Inside a grabber's head, one piece has to pass a cable's pull on to two jaws. Datum: midway between the two drive pins; x back, in mm. The pins are steel, 4 × 16, at 12 either side of the axis, and run in tracks above and below; the faces of the tracks' walls are 11.8 apart. The jaws' arms, 5 thick, come in from the front at mid height, each with a slot round its pin, and swing by 28°.

Guide ribs 11.5 apart run from x 25 to 44. A return spring, 10 outside and 8.2 inside, bears on your rear face at x 28 and pushes with 9 to 15 N. The 1.5 mm cable comes along the axis from behind and ends in a finished 6 mm ball, which must be free to turn. Travel is 8.7 back. The cable pulls with up to 500 N. 200,000 a year.

I make this a crosshead in 30% glass-filled nylon, moulded along the pins, with one side core from the front.

It is 11.4 mm thick, which leaves 0.2 mm to the tracks on each face. A 5.2 mm gap takes the jaws' arms and leaves two cheeks of about 3 mm. Each pin passes through both, so at 500 N it bears with 250/(2 × 3 × 4) = 10 MPa. The pins sit in 4.1 mm holes.

Behind the gap lies a round seat for the ball, 6.2 mm across, where it can turn. The cable is already finished when it arrives, so a 1.8 mm slit runs from the seat out to one side, and the cable is laid in sideways.

The stem narrows to 11.1 mm to run between the guide ribs. At its rear a 7.4 mm spigot, 4 mm long, centres the spring.

The part in FreeCAD (millimetres):

```python
"""Slider."""

from math import radians, sin, sqrt, tan

import FreeCAD as App
import Part
from FreeCAD import Vector

DRAFT, RIB_DRAFT = 1, 0.6
RIB_SLOPE = tan(radians(RIB_DRAFT))
PLAY = 0.2
SNUG = 0.1
CABLE_SLOT = 1.8
END_D = 6
END_ROOM = END_D + PLAY
PIVOT_Y = 28
MOUTH_R = 45
GUIDE_W = 11.5
ARM_T = 5
PIN_Y = 12
PIN_D = 4
EYE_R, SLIDER_H, SLIDER_WAIST, SLIDER_BACK = 5, 11.4, 14, 28
POCKET_X, SPIGOT_D, SPIGOT_L = 18, 7.4, 4


def rounded(corners, inset=0, z=0):
    """An outline through (x, y, corner radius), counterclockwise, moved inward by inset."""
    points = [Vector(x, y, z) for x, y, r in corners]
    arcs = []
    for i, corner in enumerate(points):
        r = corners[i][2]
        back = (points[i - 1] - corner).normalize()
        ahead = (points[(i + 1) % len(points)] - corner).normalize()
        middle = (back + ahead).normalize()
        half = back.getAngle(ahead) / 2
        centre = corner + middle * (r / sin(half))
        convex = back.cross(ahead).z < 0
        scale = (r - inset if convex else r + inset) / r
        touching = [
            corner + back * (r / tan(half)),
            centre - middle * r,
            corner + ahead * (r / tan(half)),
        ]
        arcs.append([centre + (p - centre) * scale for p in touching])
    edges = []
    for i, arc in enumerate(arcs):
        edges.append(Part.LineSegment(arcs[i - 1][2], arc[0]).toShape())
        edges.append(Part.Arc(*arc).toShape())
    return Part.Wire(edges)


def drafted(corners, height, angle=DRAFT):
    """An outline raised from z = 0, with sides that lean in."""
    top = rounded(corners, height * tan(radians(angle)), height)
    return Part.makeLoft([rounded(corners), top], True, True)


def rod(d, x0, x1):
    """A round bar or bore along x."""
    return Part.makeCylinder(d / 2, x1 - x0, Vector(x0, 0, 0), Vector(1, 0, 0))


def slot(x, length, r):
    """A slot's outline across x, from y = 0 to y = length between the centres of its ends."""
    return Part.Wire([
        Part.LineSegment(Vector(x, 0, r), Vector(x, length, r)).toShape(),
        Part.Arc(Vector(x, length, r), Vector(x, length + r, 0), Vector(x, length, -r)).toShape(),
        Part.LineSegment(Vector(x, length, -r), Vector(x, 0, -r)).toShape(),
        Part.Arc(Vector(x, 0, -r), Vector(x, -r, 0), Vector(x, 0, r)).toShape(),
    ])


def slit(x, reach):
    """The way by which the cable is laid into its seat: the cable leaves at x, and the slit is open toward +y."""
    depth = reach + END_D
    r = CABLE_SLOT / 2
    return Part.makeLoft(
        [slot(x, 2 * reach, r), slot(x - depth, 2 * reach, r + depth * RIB_SLOPE)], True, True
    )


def slider_pocket():
    """The gap for the jaws' arms between the cheeks, and the seat of the cable's ball behind it."""
    length = SLIDER_WAIST + 2 * EYE_R
    half = (ARM_T + PLAY) / 2
    wide = half + length * RIB_SLOPE
    profile = Part.makePolygon([
        Vector(SLIDER_WAIST, -PIVOT_Y, -half),
        Vector(SLIDER_WAIST, -PIVOT_Y, half),
        Vector(SLIDER_WAIST - length, -PIVOT_Y, wide),
        Vector(SLIDER_WAIST - length, -PIVOT_Y, -wide),
        Vector(SLIDER_WAIST, -PIVOT_Y, -half),
    ])
    gap = Part.Face(profile).extrude(Vector(0, 2 * PIVOT_Y, 0))
    front = [e for e in gap.Edges if e.CenterOfMass.x > SLIDER_WAIST - 1 and abs(e.CenterOfMass.y) < 1]
    gap = gap.makeFillet(1, front)
    r = END_ROOM / 2
    tip = Vector(POCKET_X + r, 0, 0)
    shoulder = Vector(POCKET_X, r, 0)
    ball = Part.Arc(tip, Vector(POCKET_X + r / sqrt(2), r / sqrt(2), 0), shoulder).toShape()
    sides = Part.makePolygon([
        shoulder,
        Vector(POCKET_X - length, r + length * RIB_SLOPE, 0),
        Vector(POCKET_X - length, 0, 0),
        tip,
    ])
    seat = Part.Face(Part.Wire([ball, *sides.Edges])).revolve(Vector(0, 0, 0), Vector(1, 0, 0), 360)
    end = SLIDER_BACK + SPIGOT_L
    return gap.fuse(seat).fuse(slit(end, end - POCKET_X))


stem = (GUIDE_W - 2 * PLAY) / 2
side = [(-EYE_R - 0.5, PIN_Y + EYE_R, EYE_R), (EYE_R - 1, PIN_Y + EYE_R, EYE_R), (SLIDER_WAIST - 1, stem, 3), (SLIDER_BACK, stem, 1)]
pins = [
    Part.makeCylinder((PIN_D + SNUG) / 2, 2 * SLIDER_H, Vector(0, y, -SLIDER_H))
    for y in (PIN_Y, -PIN_Y)
]
upper = drafted([*side[::-1], (1 - EYE_R, 0, MOUTH_R), *[(x, -y, r) for x, y, r in side]], SLIDER_H / 2)
slider = upper.fuse(upper.mirror(Vector(0, 0, 0), Vector(0, 0, 1)))
slider = slider.fuse(rod(SPIGOT_D, POCKET_X, SLIDER_BACK + SPIGOT_L))  # centres the spring
for pin in pins:
    slider = slider.cut(pin)
slider = slider.cut(slider_pocket()).removeSplitter()

result = slider
Part.show(result)
```
